Needed: the hollow pin that starts the air brake at each end of an air cylinder. Supply air flows through it. Near the end of the stroke, a rubber seal in the piston slides over it and traps the air outside it.

The datum is the face where the piston stops, on the bore axis, positive toward the piston. The end block has a hole 6.0 mm across and 8 mm deep, with a 4 mm air feed behind it. The piston has a pocket 8 mm across and 21 mm deep. Its seal has a free inner diameter of 5.6 mm and seals about 3.3 mm behind the piston's face.

Braking should begin about 15 mm before the stop. The piston arrives at up to 1 m/s, with air at up to 0.8 MPa that may be damp. The pin must never come loose. 12,000 a year.

It is a plain round part with a sliding surface, so I turn it from free-cutting brass, which doesn't rust in damp air. The bore is 4 mm, the same as the feed.

The outside is 6.04 mm, which gives 0.04 mm of press fit in the 6 mm hole. The seat end tapers to 5.7 mm so that it starts straight. The same diameter runs on under the seal and squeezes its lip by about 0.2 mm a side.

It stands out 20 mm, which leaves 1 mm to the bottom of the pocket. The last 3 mm taper to 5 mm, smaller than the free lip, so the seal is led on and not cut. The taper reaches 5.6 mm about 18.3 mm from the stop. Less the seal's 3.3 mm, braking begins 15 mm before the end.

CAD program (OpenSCAD, mm):

```openscad
// Cushion ring.

$fn = 96;

cushion_d = 6;
cushion_bore_d = 4;
cushion_l = 20;
cushion_seat_l = 8;
cushion_nose = 3;

// Outer profile, as [radius, position along the axis]
cushion_ring = [
    [cushion_d / 2 - 0.15, -cushion_seat_l],
    [cushion_d / 2 + 0.02, 0.6 - cushion_seat_l],
    [cushion_d / 2 + 0.02, cushion_l - cushion_nose],
    [cushion_d / 2 - 0.5, cushion_l],
];

module cushion_ring() {
    rotate([0, 90, 0])
        rotate_extrude()
            polygon(concat(
                [[cushion_bore_d / 2, -cushion_seat_l]],
                cushion_ring,
                [[cushion_bore_d / 2, cushion_l]]
            ));
}

cushion_ring();
```
